This closes the bottom of a machine's electrical cabinet, 120 a year. The welded frame measures 1566 x 1500 mm outside, with 40 mm square rails round the bottom, 60 mm square legs in the corners and a 40 mm square door post on the middle of the front rail. Taking the frame's front face and middle as datum, a cross rail runs underneath at 328 mm. It has M4 threads at 200 and 600 mm to each side, for the foot of a switchgear plate of about 20 kg. Another cross rail lies at 923 mm. Two 120 mm fans with screws on a 105 mm square sit at 243 mm, 475 mm to each side, and blow upward through it. Under the floor each has a filter cassette, 124 mm square and 10 mm thick, held by the fan's own four M4 screws. The air is dusty workshop air.

The rails carry the weight, so a flat 1.5 mm DC01 sheet is enough and no folds are needed. It measures 1522 x 1456 mm and laps 18 mm onto each outer rail, which leaves room for stitch welds.

The corners are notched 2 mm clear of the legs. The front notch clears the door post by 6 mm on three sides, so the post can be welded to the rail after the floor is in.

The four holes over the cross rail are 6.6 mm for M4 screws. The threads are in the rail, and the sheet need not line up with them exactly. Each fan gets a 114 mm opening and four 4.5 mm holes.

All of it is one laser cut. The sheet is powder-coated together with the frame.

The part in CadQuery (millimetres):

```python
"""Cabinet floor. The origin is the middle of its underside, with the front toward -Y; the y sizes below count from a line 27 mm in front of the frame."""

import cadquery as cq

THIN = 1.5
FRAME_X = 783
FRAME_Y = (27, 1527)
LEG = 60
TUBE = 40
FLOOR_LAP, FLOOR_RAIL_Y = 18, (355, 950)
FAN = 120
FAN_PITCH = 105
FAN_X = (-475, 475)
FAN_Y = 270
GEAR_SCREW_X = (-600, -200, 200, 600)
CLEAR = {3: 3.4, 4: 4.5, 5: 5.5, 6: 6.6, 8: 9, 10: 11, 12: 13.5}


def mid(span):
    return sum(span) / 2


def size(span):
    return abs(span[1] - span[0])


def about(length, centre=0):
    return centre - length / 2, centre + length / 2


def four(a, b, centre=(0, 0)):
    return [(u, v) for u in about(a, centre[0]) for v in about(b, centre[1])]


FAN_CENTRES = [(x, FAN_Y - mid(FRAME_Y)) for x in FAN_X]
FAN_HOLES = [p for centre in FAN_CENTRES for p in four(FAN_PITCH, FAN_PITCH, centre)]

inset = TUBE - FLOOR_LAP

legs = (
    cq.Workplane("XY")
    .rarray(2 * FRAME_X, size(FRAME_Y), 2, 2)
    .rect(2 * LEG + 4, 2 * LEG + 4)
    .extrude(THIN)
    .edges("|Z")
    .fillet(3)
)
post = (
    cq.Workplane("XY")
    .center(0, -size(FRAME_Y) / 2)
    .rect(TUBE + 12, 2 * TUBE + 12)
    .extrude(THIN)
    .edges("|Z")
    .fillet(3)
)

floor = (
    cq.Workplane("XY")
    .rect(2 * (FRAME_X - inset), size(FRAME_Y) - 2 * inset)
    .extrude(THIN)
    .cut(legs)
    .cut(post)
    .faces(">Z")
    .workplane(origin=(0, 0, 0))
    .pushPoints([(x, FLOOR_RAIL_Y[0] - mid(FRAME_Y)) for x in GEAR_SCREW_X])
    .hole(CLEAR[6])
    .pushPoints(FAN_CENTRES)
    .hole(FAN - 6)
    .pushPoints(FAN_HOLES)
    .hole(CLEAR[4])
)

result = floor
```
